Three equal covers close the top of a walking robot's body, and each comes off by itself for service. Please design one; nine are needed a year.

Take the middle of its opening as datum. The opening is 172 mm wide between two side rails. Along the body the lids follow each other every 152 mm. The rails fill each corner: beyond 70 mm along the body they reach in to 72 mm from the middle, and from there their edge slants out to 86 mm at 56 mm along. The lid rests on metal flanges with M3 threads at ±73 mm across and ±61 mm along. These flanges lie 6 mm below the rails' top, and the finished surface is to be flush.

Researchers put up to 2 kg of equipment on any one lid. Nothing on it may stand proud and catch a cable. Indoor use.

The lid has to fill a 6 mm depth, carry 20 N and stay light on top of a walking machine. A solid 6 mm plate would do it with needless mass. I print it in PA12 with a 2 mm skin on top, and a 2 mm rim and ribs, 4 mm deep, underneath. Three ribs run each way, at 43 and 38 mm spacing, so the skin spans only small fields. At nine a year powder printing needs no mould, and the ribs cost nothing extra.

The outline is 171.4 × 151.7 mm, which leaves 0.3 mm to the rails and between lids. The corners are clipped to follow the rails.

Round each screw stands a solid 13 mm boss. The heads sink into 6.3 mm counterbores, 2.5 mm deep. A button head is 1.65 mm high, so it stays under the surface, and 3.5 mm of nylon is left to clamp. The lid is printed lying on its outer face.

The model, in build123d:

```python
"""Lid."""

from functools import cache
from build123d import *

CLEAR = {2.5: 2.9, 3: 3.4, 4: 4.5}
M3_BORE = 6.3
BODY_H = 93
WALL_H = 87
LID_L, LID_HALF, LID_T, LID_CLIP, LID_SCREW = 152, 86, 2, 14, (73, 61)
LID_EAR, LID_RIB, LID_GAP = 6, 2, 0.3
LID_GRIP = 3.5
CUT = Mode.SUBTRACT


def grid(dx, dy):
    return [(i * dx / 2, j * dy / 2) for i in (1, -1) for j in (1, -1)]


def outline(*points, radius=0):
    """A polygon, its corners rounded."""
    if sum(a[0] * b[1] - b[0] * a[1] for a, b in zip(points, points[1:] + points[:1])) < 0:
        points = points[::-1]
    with BuildSketch() as shape:
        Polygon(*points, align=None)
        if radius:
            fillet(shape.vertices(), radius)
    return shape.sketch


def both_sides(*points):
    """The points of a half outline, followed by their mirror images in x."""
    return (*points, *((-x, y) for x, y in reversed(points)))


TOP_RAIL_T = BODY_H - WALL_H


@cache
def make_lid():
    """A ribbed panel with clipped corners."""
    x, y = LID_HALF - LID_GAP, (LID_L - LID_GAP) / 2
    corner = [(x - LID_CLIP, y), (x - LID_CLIP, y - LID_EAR), (x, y - LID_EAR - LID_CLIP)]
    plan = outline(*both_sides(*corner, *((a, -b) for a, b in reversed(corner))))
    with BuildPart() as lid:
        extrude(plan, amount=TOP_RAIL_T)
        with BuildSketch():
            add(plan)
            offset(amount=-LID_RIB, kind=Kind.INTERSECTION)
            with GridLocations(LID_HALF / 2, 0, 3, 1):
                Rectangle(LID_RIB, LID_L, mode=CUT)
            with GridLocations(0, LID_L / 4, 1, 3):
                Rectangle(2 * LID_HALF, LID_RIB, mode=CUT)
            with GridLocations(2 * LID_SCREW[0], 2 * LID_SCREW[1], 2, 2):
                Circle(6.5, mode=CUT)
        extrude(amount=TOP_RAIL_T - LID_T, mode=CUT)
        with Locations(*[(a, b, TOP_RAIL_T) for a, b in grid(2 * LID_SCREW[0], 2 * LID_SCREW[1])]):
            CounterBoreHole(CLEAR[3] / 2, M3_BORE / 2, TOP_RAIL_T - LID_GRIP)
    return lid.part


result = make_lid()
```
